Design the fastener patch for the free end of a wrist strap on a therapy glove. The strap is 31 mm wide and curves at 31.4 mm radius on its underside, where the patch is sewn round its edge. It must grip a cuff covered in loop fabric, of 31 mm radius, at any position, and a carer must be able to peel it open with one hand. The strap pulls along its length with up to 10 N. At least 4 mm of strap must stay bare on each side, so that nothing rough reaches the wearer's skin. 10,000 are needed a year.

The cuff already offers loops, so nylon hook tape fastens at any position with no further part. It is cut on a steel-rule die, 1 mm thick.

The patch is 21 mm across the strap and about 17 mm along it. Its area is some 350 mm², so 10 N is a shear of 0.03 N/mm². That is a light load for hook and loop, and a small patch is easier to peel with one hand. Grip after many openings is to be tested.

The 21 mm width leaves 5 mm of bare strap on each side, which keeps the hooks off the skin. The patch is set to the strap's curve, with an inside radius of 30.4 mm, so that it meets the cuff over its whole length. Its corners are square, and a plain straight-sided cut wastes no tape between pieces.

The part in build123d (millimetres):

```python
"""Wrist hook patch."""

import math
from itertools import accumulate
from build123d import *

def spot(place, x=0, y=0, z=0):
    return (place * Pos(x, y, z)).position


CUFF_R = 31
STRAP_SLACK = 0.4
HOOK = (21, 17)
HOOK_T = 1


def allowance(angle, radius, thick):
    return math.radians(abs(angle)) * (radius + thick / 2)


def turned(thick, angle, radius, slant, part=1):
    """From the start of a bend to that part of the way through it, on the strip's centre line."""
    z = thick + radius if angle > 0 else -radius
    shift = -allowance(angle, radius, thick) * part * math.tan(math.radians(slant))
    return Rot(0, 0, slant) * Pos(0, shift, z) * Rot(0, -angle * part, 0) * Pos(0, 0, -z) * Rot(0, 0, -slant)


def flats(thick, steps):
    """Where each flat run of a strip begins."""
    return list(accumulate((Pos(run, 0, 0) * turned(thick, *bend) for run, *bend in steps[:-1]), lambda a, b: a * b, initial=Pos()))


def strip(width, thick, steps):
    """A strip along X with its underside on z = 0. Steps are a flat run and the bend after it: angle, inner radius, slant of its line."""
    def across(place, slant):
        x = width / 2 * math.tan(math.radians(slant))
        return Wire.make_polygon([spot(place, *p) for p in ((x, -width / 2, 0), (-x, width / 2, 0), (-x, width / 2, thick), (x, -width / 2, thick))])

    solids, before = [], 0
    for place, (run, angle, radius, slant) in zip(flats(thick, steps), steps):
        end = place * Pos(run, 0, 0)
        if run:
            solids.append(Solid.make_loft([across(place, before), across(end, slant)], ruled=True))
        if angle and slant:
            solids.append(Solid.make_loft([across(end * turned(thick, angle, radius, slant, k / 8), slant) for k in range(9)]))
        elif angle:
            axis = Axis(spot(end, z=thick + radius if angle > 0 else -radius), Plane(end).y_dir * -math.copysign(1, angle))
            solids.append(Solid.revolve(Face(across(end, 0)), abs(angle), axis))
        before = slant
    return solids[0].fuse(*solids[1:]) if solids[1:] else solids[0]


STRAP_R = CUFF_R + STRAP_SLACK
WRIST_HOOK_STEPS = [(1, -math.degrees((HOOK[1] - 2) / STRAP_R), STRAP_R - HOOK_T, 0), (1, 0, 0, 0)]

with BuildPart() as part:
    add(strip(HOOK[0], HOOK_T, WRIST_HOOK_STEPS))

result = part.part
```
